- Purpose: joins a delivery robot's cabin to its base, and aims two cliff sensors.
- Datum: robot centre on the floor, front toward -y. Top face at z 272.5.
- Posts below: M6 at (±178, -95) and (±125, 100).
- Cabin uprights above: 20 square, M5 at (±193, -150) and (±193, 140), each squared by a 6 mm dowel 9 nearer the middle.
- Shell ledges on top: M4 at (±60, ±212). Side straps below: M4 at (±186, ±12).
- Cable trunk: 24 hole at (-38, 163).
- Cliff sensors: 31 x 20 x 11, M3 holes 25.4 apart. Lenses at (±158, -224, 251.5), looking forward and down, 28° off the vertical and splayed 20° outward.
- Load: cabin and goods, about 370 N. Of this, the lower bay's 100 N of goods rests on the top face; the rest comes down the four uprights.
- Indoors; one per robot, 2,000 yearly.

Posts and uprights do not line up, so this piece has to carry load sideways. The longest step is 79 mm, at the rear. Even with all 370 N on the uprights it sees 93 N x 79 = 7,350 N mm. Over 60 mm of 4 mm plate, 160 mm³, that is 46 MPa. S235 at 4 mm is ample, and thick enough for M4 threads.

The plate is 406 x 368 mm, so its side edges are flush with the uprights' outer faces. A tongue 136 mm wide runs out to 440 mm overall, to reach the shells' screws.

The cliff sensors sit on two ears of the same plate, bent down 62° and splayed 20°. Their aim then depends on one bend each, with no loose bracket to knock out of line. The ears are 38 mm wide, and their screw holes keep about 10 mm from the bend so that they stay round.

The plate is laser cut; the dowel holes are reamed. It is powder coated with the four dowel holes and the eight M4 threads plugged, since the coat would spoil their fit.

The part in CadQuery (millimetres):

```python
"""Cabin floor. Its underside is drawn on z = 0, which lies 268.5 above the floor that the robot stands on."""

from math import cos, radians, sin, tan
import cadquery as cq

CORNER_X = 138
CORNER_Y = 168
PLATE = 4
FLOOR = (406, 368, PLATE)
CABIN_POSTS = [(s * x, y) for x, y in ((178, -95), (125, 100)) for s in (1, -1)]
LEDGE_SCREWS = [(60, -212), (-60, -212)]
STRAP_W = 48
STRAP_SCREW_X = 186
UPRIGHT_X = 193
UPRIGHT_Y = (-150, 140)
UPRIGHTS = [(s * UPRIGHT_X, y) for y in UPRIGHT_Y for s in (1, -1)]
DOWEL, DOWELS = (6, 12), [(x, y - 9 * y / abs(y)) for x, y in UPRIGHTS]  # each stands in a slot of its upright, and keeps it square
CLIFF_TILT = 62
CLIFF_SPLAY = 20
CLIFF_HOLES = 25.4
CLIFF_EAR = (38, 22)
CLIFF_BEND, CLIFF_SEAT = 41, 15.5  # from the shell corner's centre to the ear's bend, and on from there to the screws
GROMMET_HOLE = 24
TRUNK_AT = (-38, 163)
CLEAR = {3: 3.4, 3.5: 3.9, 4: 4.5, 5: 5.5, 6: 6.6, 10: 10.5}
SIDES = (1, -1)


def cliff_ear():
    """An ear that runs out along y from the shell corner's centre; the inside radius of its bend is one thickness."""
    t, (width, length), a = PLATE / 2, CLIFF_EAR, radians(CLIFF_TILT)
    miter = t * tan(a / 2)
    end_y, end_z = CLIFF_BEND + length * cos(a), t - length * sin(a)
    outer, inner = (CLIFF_BEND + miter, PLATE), (CLIFF_BEND - miter, 0)
    seat = cq.Plane(
        origin=(0, CLIFF_BEND + CLIFF_SEAT * cos(a) + t * sin(a), t - CLIFF_SEAT * sin(a) + t * cos(a)),
        xDir=(1, 0, 0),
        normal=(0, sin(a), cos(a)),
    )
    return (
        cq.Workplane("YZ")
        .polyline([
            (0, 0),
            inner,
            (end_y - t * sin(a), end_z - t * cos(a)),
            (end_y + t * sin(a), end_z + t * cos(a)),
            outer,
            (0, PLATE),
        ])
        .close()
        .extrude(width / 2, both=True)
        .edges(cq.selectors.NearestToPointSelector((0, *outer)))
        .fillet(2 * PLATE)
        .edges(cq.selectors.NearestToPointSelector((0, *inner)))
        .fillet(PLATE)
        .copyWorkplane(cq.Workplane(seat))
        .pushPoints([(s * CLIFF_HOLES / 2, 0) for s in SIDES])
        .hole(CLEAR[3])
    )


ledges = (
    cq.Workplane("XY")
    .box(*[2 * abs(v) + 16 for v in LEDGE_SCREWS[0]], PLATE, centered=(True, True, False))
    .edges("|Z")
    .fillet(8)
)
plate = (
    cq.Workplane("XY")
    .box(*FLOOR, centered=(True, True, False))
    .edges("|Z")
    .fillet(20)
    .union(ledges)
    .faces(">Z")
    .workplane(origin=(0, 0, 0))
    .pushPoints(CABIN_POSTS)
    .hole(CLEAR[6])
    .pushPoints(UPRIGHTS)
    .hole(CLEAR[5])
    .pushPoints(DOWELS)
    .hole(DOWEL[0])
    .rarray(2 * STRAP_SCREW_X, STRAP_W / 2, 2, 2)
    .hole(4)
    .pushPoints([(x, s * y) for x, y in LEDGE_SCREWS for s in SIDES])
    .hole(4)
    .pushPoints([TRUNK_AT])
    .hole(GROMMET_HOLE)
)

# At the centres of the base shell's round front corners, not the plate's
ear = cliff_ear()
for s in SIDES:
    plate = plate.union(
        ear.rotate((0, 0, 0), (0, 0, 1), 180 + s * CLIFF_SPLAY).translate((s * CORNER_X, -CORNER_Y, 0))
    )

result = plate
```
